Our blimp is trimmed by hand with tungsten putty of 8 g/cm³, and the putty needs a holder under the craft.

- It has to take 22 g of putty, the most that pure helium calls for. A user adds or removes pinches of 0.1 g with a fingertip.
- Four cords of 1.2 mm carry it. They come from above, evenly round the upright axis, about 23° off vertical, and end in 3 mm knots. The holder must hang level.
- A separate lid will close the mouth. It needs an edge to catch on, on the outside and well below the mouth, with free space between the cords.
- Full load is about 0.25 N, with light knocks when the craft lands.

Nothing limits its size except its own mass, which comes off the payload. We build ten craft a year, one holder on each.

A fingertip has to reach the bottom, so the cup is wide and shallow: 22.4 mm inside and 10.2 mm deep. With 1 mm left for a lid's rim it takes 26 g. A 3 mm chamfer round the floor leaves no corner where putty is out of reach.

Four ears at the mouth carry the cords. They are 3 mm thick, with 2 mm holes 15 mm from the axis, which pass the cord and stop its knot. Hanging from the rim puts the putty's centre of mass below the cords' holes, so the cup stays upright.

Walls are 0.8 mm, thin but safe to sinter in PA12. The foot stands back by one wall thickness, 2.8 mm above the bottom, and leaves a ledge all round for the lid's catches. The gaps between the ears let them past. Between the ledge's inner corner and the chamfer inside, the wall is down to 0.7 mm; that short neck still sinters, and 0.25 N spread round the cup is next to nothing for it. It is printed mouth up; ten a year doesn't pay for a mould.

CAD program (build123d, mm):

```python
"""Ballast cup."""

from build123d import *

CUP_D, CUP_H, CUP_WALL, CUP_CHAMFER = 24, 11, 0.8, 3  # wide and shallow, and chamfered inside, for a fingertip; takes 26 g
CUP_FOOT_H, CUP_FOOT_CHAMFER = 2.8, 2.4  # the foot stands back by one wall, and leaves a ledge for the lid's catches
CUP_ROOM_R = CUP_D / 2 - CUP_WALL
CUP_EAR_R, CUP_EAR_D, CUP_EAR_T, CUP_EAR_HOLE = 15, 5, 3, 2
ON_FLOOR = (Align.CENTER, Align.CENTER, Align.MIN)


def cup_room(depth):
    with BuildPart() as room:
        Cylinder(CUP_ROOM_R, depth, align=ON_FLOOR)
        chamfer(room.edges().sort_by(Axis.Z)[0], CUP_CHAMFER)
    return room.part


with BuildPart() as cup:
    Cylinder(CUP_ROOM_R, CUP_FOOT_H, align=ON_FLOOR)
    chamfer(cup.edges().sort_by(Axis.Z)[0], CUP_FOOT_CHAMFER)
    with Locations((0, 0, CUP_FOOT_H)):
        Cylinder(CUP_D / 2, CUP_H - CUP_FOOT_H, align=ON_FLOOR)
    with BuildSketch(Plane.XY.offset(CUP_H)):
        for turn in (0, 90):
            SlotCenterToCenter(2 * CUP_EAR_R, CUP_EAR_D, rotation=turn)
        with PolarLocations(CUP_EAR_R, 4):
            Circle(CUP_EAR_HOLE / 2, mode=Mode.SUBTRACT)
    extrude(amount=-CUP_EAR_T)
    with Locations((0, 0, CUP_WALL)):
        add(cup_room(CUP_H), mode=Mode.SUBTRACT)

result = cup.part
```
